One strand of a toothed belt has to be held fast in each telescopic arm of the robot. Behind the strand is a flat clamp block; your part presses the belt against it from the toothed side.

The belt is an HTD 5M, 10 mm wide, with a back 2 mm thick. Take the middle of the clamped strand as datum. The block has four M3 threads, 7 mm to either side of the belt's middle and 20 mm up and down. The screws are 12 mm long.

The arm's column slides past on one side, its face 11.5 mm from the belt's middle. The lower stage slides past on the other, 15 mm away. On the toothed side a guide block passes, 9 mm from the belt's back. Nothing may touch them. When the arm hits its stop, the belt pulls with about 250 N. The air carries oil mist. We need 600 a year.

Clamping a smooth plate on belt teeth would crush them, so this one has slots for them. Six slots of 3.4 by 2.2 mm at 5 mm pitch share the 250 N, about 42 N a tooth.

The plate is 50 mm long. The slots end 14 mm from the middle and the screw holes begin at 18 mm, so neither weakens the other. It is 22 mm wide, which leaves 0.5 mm to the passing column. That is little, but the screws beside the belt need the width.

I mill it from flat steel, S235, 4.76 mm thick. Under the slots 2.56 mm are left. The M3 × 12 screws pass plate and belt and still have 5.2 mm in the block. Steel keeps the thin plate flat between its corner screws. Zinc plating is enough for the oil mist, and tumbling takes off the burrs that would cut the belt.

The part in OpenSCAD (millimetres):

```openscad
/*
Toothed plate. For the fixed strand, whose teeth face the plate.

The belt runs along z, with its middle at y = -143; x = 0 is the clamp block's face, and the slots open toward it.
*/

$fn = 96;
eps = 0.01;

CLEARANCE = 3.4;  // for M3

BELT_PITCH = 5;
BELT_T = 2;  // thickness of the back

WHEEL_TREAD = [5.5, 17.5];
CLAMPED_TEETH = 6;
TOOTH_SLOT = [3.4, 2.2];  // width, depth
COLUMN_Y = [-180, -154.5];
LIFT_BELT_W = 10;
LIFT_BELT_Y = COLUMN_Y[1] + (WHEEL_TREAD[0] + WHEEL_TREAD[1]) / 2;
CLAMP_HALF = 25;
CLAMP_PLATE_T = 4.76;
CLAMP_FRONT = COLUMN_Y[1] + 1;
CLAMP_SCREWS = [7, 20];  // to each side of the belt's middle, along y and z

PLATE_HALF = LIFT_BELT_Y - CLAMP_FRONT + 0.5;
CORNER_R = 2;


module rounded_rectangle(size, r) {
    offset(r = r)
        square([size[0] - 2 * r, size[1] - 2 * r], center = true);
}

// The plate, lying on z = 0, with the belt along y
module strand_clamp_plate() {
    linear_extrude(CLAMP_PLATE_T)
        difference() {
            rounded_rectangle([2 * PLATE_HALF, 2 * CLAMP_HALF], CORNER_R);
            for (x = [-1, 1], y = [-1, 1])
                translate([x * CLAMP_SCREWS[0], y * CLAMP_SCREWS[1]])
                    circle(d = CLEARANCE);
        }
}

// Takes the teeth of a clamped belt, from a face at z = 0 down
module tooth_slots(depth, width) {
    for (i = [0 : CLAMPED_TEETH - 1])
        translate([0, (i - (CLAMPED_TEETH - 1) / 2) * BELT_PITCH, -depth])
            linear_extrude(depth + eps)
                hull()
                    for (side = [-1, 1])
                        translate([side * width / 2, 0])
                            circle(d = TOOTH_SLOT[0]);
}

translate([-BELT_T - CLAMP_PLATE_T, LIFT_BELT_Y, 0])
    rotate([90, 0, 90])
        difference() {
            strand_clamp_plate();
            translate([0, 0, CLAMP_PLATE_T])
                tooth_slots(TOOTH_SLOT[1], LIFT_BELT_W);
        }
```
